The piece closes one round end of an oil tank and feeds the hollow cooling fins welded onto it.

- Datum: axis of the round end, lower edge z = 0; angles run from the normal of one flat tank side, through 180°.
- Bands of 142.5 mm outside radius are lapped by 10 mm at z 0–10 and 470–480.
- Flat walls, 1.5 mm thick, meet both upright edges.
- Four fins stand at 32°, 74°, 106° and 148°. Their mouths are 6 mm wide at 32° and 148°, 7 mm at 74° and 106°, run from about z = 11 to 469, and may sit 3 mm aside. Their lands cover a width of 39 mm over the full height.
- Ribs up to 10 mm wide are spot welded on at 21°, 63°, 117° and 159°, z 64–438.
- Oil must enter each fin near its top and leave near its foot.
- Pressure −31 to +27 kPa.
- 3,000 a year.

A plain half cylinder carries the pressure in tension: 0.03 × 144/1.5 = 3 MPa. The slots break it over 240 of its 480 mm of height, so the rest carries twice as much, 6 MPa. Beside the slots the wall must span their 120 mm upright: even as a flat, freely supported strip, the narrowest, between 74° and 106°, 66 mm wide and loaded over 80 mm, would see 0.031 × 80 × 120²/8 ÷ (66 × 1.5²/6) = 180 MPa, below the 235 MPa of S235. At −31 kPa the shell is in compression; between two fins, 42° apart at most, it would buckle at about (π²/0.367² − 1) × 210,000 × 1.5³/12 ÷ 143³ = 1.5 MPa, or 0.7 MPa with half its height. Strength therefore allows 1.5 mm S235, which matches the flat walls for welding.

Behind each fin I cut two upright slots, 120 × 14 mm, centred at z = 85 and 395. Hot oil goes in at the top and cooled oil comes out at the foot. One slot over the full height would also feed the fin, but it would leave the shell in strips joined only at top and foot; here 190 mm of wall stays between the two.

The slot is 14 mm wide for mouths of up to 7 mm, so a fin that sits 3 mm aside is still fully open, with at least 0.5 mm to spare. The 39 mm lands cover the slot even then, with 9 mm or more of wall on each side to weld to.

The slots are laser cut in the flat blank, which is then rolled to 142.5 mm inside radius.

The model, in CadQuery:

```python
"""End shell. Half round toward +x, with an oil way behind the top and the foot of each fin."""

from math import cos, radians, sin
import cadquery as cq

BAND_R = 142.5
WALL_T = 1.5
WALL_R = BAND_R + WALL_T
BELT_H = 480
OIL_WAY_L, OIL_WAY_W, OIL_WAY_PITCH = 120, 14, 310  # wider than a fin's mouth, which may stand 3 aside
CORNER_FIN_ANGLE, END_FIN_ANGLE = 32, 74  # from the flat side's normal
OIL_WAY_ANGLES = (CORNER_FIN_ANGLE, END_FIN_ANGLE, 180 - END_FIN_ANGLE, 180 - CORNER_FIN_ANGLE)


def polar(r, angle):
    return r * cos(radians(angle)), r * sin(radians(angle))


result = (
    cq.Workplane("XY")
    .moveTo(0, -WALL_R)
    .threePointArc((WALL_R, 0), (0, WALL_R))
    .lineTo(0, BAND_R)
    .threePointArc((BAND_R, 0), (0, -BAND_R))
    .close()
    .extrude(BELT_H)
)

for angle in OIL_WAY_ANGLES:
    plane = cq.Plane(origin=(0, 0, BELT_H / 2), xDir=(0, 0, 1), normal=(*polar(1, angle - 90), 0))
    oil_ways = (
        cq.Workplane(plane)
        .rarray(OIL_WAY_PITCH, 1, 2, 1)
        .slot2D(OIL_WAY_L, OIL_WAY_W)
        .extrude(WALL_R + 1)
    )
    result = result.cut(oil_ways)
```
